- Props the front overhang of a deck on the bend of a side rail, in the welded frame of a small underwater vehicle.
- Datum: centre of the rail's bend, x forward, y up.
- Rail: aluminium tube 35 x 3 mm; the outside of its bend has a radius of 87.5 mm about the datum.
- Deck: 10 mm aluminium plate, underside at y = 87.5, so it touches the rail at x = 0 and runs on to x = 243.
- Load on each side when the vehicle is hoisted, at twice its weight: 340 N down, centred at x = 450, from two arms and a camera head.
- Sea water; it is coated together with the frame.
- Four a year.

The deck leaves the rail at x = 0 and needs a support further forward. With a prop that ends at x = 95, the load there is about 340 × 450 / 95 = 1.6 kN.

A flat plate of 6061-T6, 8 mm thick, does this. It welds to tube and deck of the same family, and its 8 mm leaves room on the tube for a weld along each side. The laser cuts the hollow edge to the rail's 87.5 mm radius, so no fitting is needed.

The top edge runs 67 mm along the deck. The plate starts at x = 28, where it is already 4.6 mm high; nearer the touching point it would taper to a feather edge that melts away in welding. The lower end is 11 mm wide. If the whole load went down through it, the stress would be 1,600 / (11 × 8) = 18 MPa, which leaves ample margin even in metal softened by the weld. The free lower corner is rounded by 3 mm.

CAD program (build123d, mm):

```python
"""Knee gusset. Props the deck's overhang on the rail's knee; y is the height.

The origin is the vehicle's: the centre of the rail's bend lies at KNEE_CENTRE, x = 526.8, y = 528.5.
"""

import math
from build123d import *

TUBE_D = 35
RAIL_BEND = 70
SKID_Z = 250
KNEE_X, FOOT_X = 640, 466
GUSSET_X, GUSSET_Z, GUSSET_T = 622, 552, 8
DECK_Z = 616
RAIL_Z = DECK_Z - TUBE_D / 2
Z = Vector(0, 0, 1)
CUT = Mode.SUBTRACT


def outline(corners):
    """A face through corners (u, v); a third number chamfers that corner, or rounds it if it is negative."""
    shape = Face(Wire.make_polygon([c[:2] for c in corners]))
    for u, v, size in (c for c in corners if len(c) > 2):
        vertex = shape.vertices().sort_by_distance((u, v, 0))[0]
        shape = shape.chamfer_2d(size, size, [vertex]) if size > 0 else shape.fillet_2d(-size, [vertex])
    return shape


RAIL_SLOPE = math.atan2(RAIL_Z - SKID_Z, KNEE_X - FOOT_X)
KNEE_CENTRE = (KNEE_X - RAIL_BEND / math.tan(RAIL_SLOPE / 2), RAIL_Z - RAIL_BEND)

with BuildPart() as piece:
    with BuildSketch():
        add(outline([(KNEE_CENTRE[0] + 28, GUSSET_Z), (GUSSET_X, GUSSET_Z, -3), (GUSSET_X, DECK_Z), (KNEE_CENTRE[0] + 28, DECK_Z)]))
        with Locations(KNEE_CENTRE):
            Circle(RAIL_BEND + TUBE_D / 2, mode=CUT)
    extrude(amount=GUSSET_T, dir=Z)

result = piece.part
```
